- The height of a mask aligner's condenser is set once, by screwing its cell up or down. This part keeps the cell from turning afterwards.
- Datum: underside of the mirror mount's plate, measured downward.
- The mount's M90 x 1 outside thread runs from 2 to 17 mm, below a 2 mm relief.
- The cell, 113 mm across, screws on the same thread. Its flat upper face is nominally at 7.5 mm.
- Behind the thread the support arm has a hollow edge of 57.5 mm radius, from 0 to 10 mm. The front is open to the fingers.
- Cell and lens weigh about 0.4 kg and swing aside with the illuminator for each mask change.
- No tools for locking; 40 a year.

The cell already hangs on a long thread, so a second ring turned down against it locks both by friction. Nothing has to be drilled, and the cell can be locked at any angle.

There is 7.5 mm between the plate and the cell. A 7 mm ring fills it and leaves 0.5 mm to back off. Of its height, 5.5 mm engages the thread; the rest lies in the relief.

The outside is 113 mm, the same as the cell, so the ring bears on the cell's full face. It clears the arm's hollow edge by 1 mm, and the large rim gives the fingers leverage from the front. Both outer edges have 0.5 mm chamfers.

It is turned from aluminium bar and anodised.

CAD program (CadQuery, mm):

```python
"""Condenser lock ring. z = 0 is its lower face, which bears on the cell 7.5 mm below the mount's plate; z points up."""

import cadquery as cq

CONDENSER_D, CONDENSER_THREAD = 113, 90

result = (
    cq.Workplane("XY")
    .circle(CONDENSER_D / 2)
    .extrude(7)
    .edges("%CIRCLE")
    .chamfer(0.5)
    .faces(">Z")
    .workplane(origin=(0, 0, 0))
    .hole(CONDENSER_THREAD)
)
```
